Users open the lid of a steel electrics box by hand. Inside, all mains parts lie along the rear wall and must stay out of reach until a tool is used. Design what shuts them in; 100 a year.

Measure from the rear wall's inside, the floor's top and the box's mid-length; x runs to the left, seen from the front. The box is 497.6 mm long inside. Along the top of its rear wall a lip reaches 14.8 mm forward, with its underside 125.6 mm up. The mains parts reach 59 mm forward, and a switch on the rear wall reaches 100 mm up. The USB hub starts 108 mm forward. The floor has M4 threads 80.8 mm forward, at mid-length and 215 mm either side.

Five mains sockets must be reachable from the front. They snap into 16 × 22 mm openings in 1.2 mm sheet, 26 mm apart from x = −140, centred 75 mm up. They reach 20 mm back from the sheet's face; the mains parts behind them are only 35 mm high. Low-voltage wires come out through a 10 mm bushing at x = 165, 55 mm up. The piece must be earthed by an M4 stud.

The box already closes the rear, the floor and both ends, so only a front and a top are missing. One sheet with two bends gives both, plus a 20 mm foot for the three screws.

The wall stands 68.8 mm from the rear wall, about 9 mm clear of the mains parts, and the foot still ends short of the hub. The top is 108 mm up, over the switch, and runs back to within 0.8 mm of the rear wall. The sheet is 493.6 mm long, which leaves 2 mm at each end: enough to drop it in, too little for a finger. It goes down 16 mm forward of its place, which clears both the rear wall's lip and the hub, and is then pushed back under the lip.

Galvanised DX51D needs no paint, so the earth stud in the top makes bare contact. At 1.2 mm it suits the sockets' snap barbs. The openings are laser-cut with the blank, which at this number needs no tooling. The M4 screws take a key, as the brief asks.

The model, in FreeCAD:

```python
"""Mains cover. Runs from end to end of the electrics box, over mains inlet, switch, terminal block and 5 V supply; five mains leads plug into the sockets in its wall.

The origin is on the floor's top at the box's mid-length, in the wall's front face, 68.8 mm from the rear wall's inside. x runs to the rear, and y is the brief's x.
ENTRY_Z and the bushing's z count from the box's underside, 1.2 mm lower; COVER_Y and the screws' y count forward from the middle of the box's width.
"""

import math

import FreeCAD as App
import Part
from FreeCAD import Vector

CLEAR = {2.5: 2.9, 3: 3.4, 4: 4.5, 5: 5.5, 6: 6.6, 8: 8.2, 12: 13.5, 14: 15.5, 16: 17.5}  # clearance holes
SHEET_T = 1.2
BEND_R = 1.2
COVER_GAP = 0.8  # between an inner cover and its box's walls; at this cover's ends BEND_R is added
SYSTEM_BOX = (500, 200, 128)
ENTRY_Z = 76
COVER_Y, COVER_H, COVER_FOOT, COVER_STUD = -30, 108, 20, (30, -10)
COVER_SCREWS, COVER_BUSHING = [(x, COVER_Y + 12) for x in (-215, 0, 215)], (165, 56, 10)  # the 5 V leads' way: x, z, diameter
SOCKET_X = [-140 + 26 * k for k in range(5)]
SOCKET = (16, 22)
BEND_OUT = BEND_R + SHEET_T


def inner_cover(width, depth, height, foot, stud):
    """Earthed cover over a box's mains bay. Its wall's face is x = 0, its top runs to +x, and its foot is screwed to the floor at -x."""

    def line(*points):
        return Part.makePolygon([Vector(x, -width / 2, z) for x, z in points]).Edges

    def bend(start, middle, end):
        return [Part.Arc(*[Vector(x, -width / 2, z) for x, z in (start, middle, end)]).toShape()]

    # middles of the arcs, seen from the centres of the foot's and the top's bend
    inner, outer = BEND_R * math.sqrt(0.5), BEND_OUT * math.sqrt(0.5)
    low, high = BEND_OUT, height - BEND_OUT
    section = (
        line((-foot, 0), (-BEND_R, 0))
        + bend((-BEND_R, 0), (-BEND_R + outer, low - outer), (SHEET_T, low))
        + line((SHEET_T, low), (SHEET_T, high))
        + bend((SHEET_T, high), (BEND_OUT - inner, high + inner), (BEND_OUT, height - SHEET_T))
        + line((BEND_OUT, height - SHEET_T), (depth, height - SHEET_T), (depth, height), (BEND_OUT, height))
        + bend((BEND_OUT, height), (BEND_OUT - outer, high + outer), (0, high))
        + line((0, high), (0, low))
        + bend((0, low), (-BEND_R + inner, low - inner), (-BEND_R, SHEET_T))
        + line((-BEND_R, SHEET_T), (-foot, SHEET_T), (-foot, 0))
    )
    cover = Part.Face(Part.Wire(section)).extrude(Vector(0, width, 0))
    return cover.cut(Part.makeCylinder(2, 2 * height, Vector(*stud, 0)))


length, width = (size - 2 * (SHEET_T + COVER_GAP) for size in SYSTEM_BOX[:2])
cover = inner_cover(length - 2 * BEND_R, width / 2 + COVER_Y, COVER_H, COVER_FOOT, COVER_STUD)

cuts = [Part.makeCylinder(CLEAR[4] / 2, 3 * SHEET_T, Vector(COVER_Y - y, x, -SHEET_T)) for x, y in COVER_SCREWS]
for x in SOCKET_X:
    corner = Vector(-SHEET_T, x - SOCKET[0] / 2, ENTRY_Z - SHEET_T - SOCKET[1] / 2)
    cuts.append(Part.makeBox(3 * SHEET_T, SOCKET[0], SOCKET[1], corner))
x, z, diameter = COVER_BUSHING
cuts.append(Part.makeCylinder(diameter / 2, 3 * SHEET_T, Vector(-SHEET_T, x, z - SHEET_T), Vector(1, 0, 0)))

result = cover.cut(cuts)
Part.show(result)
```
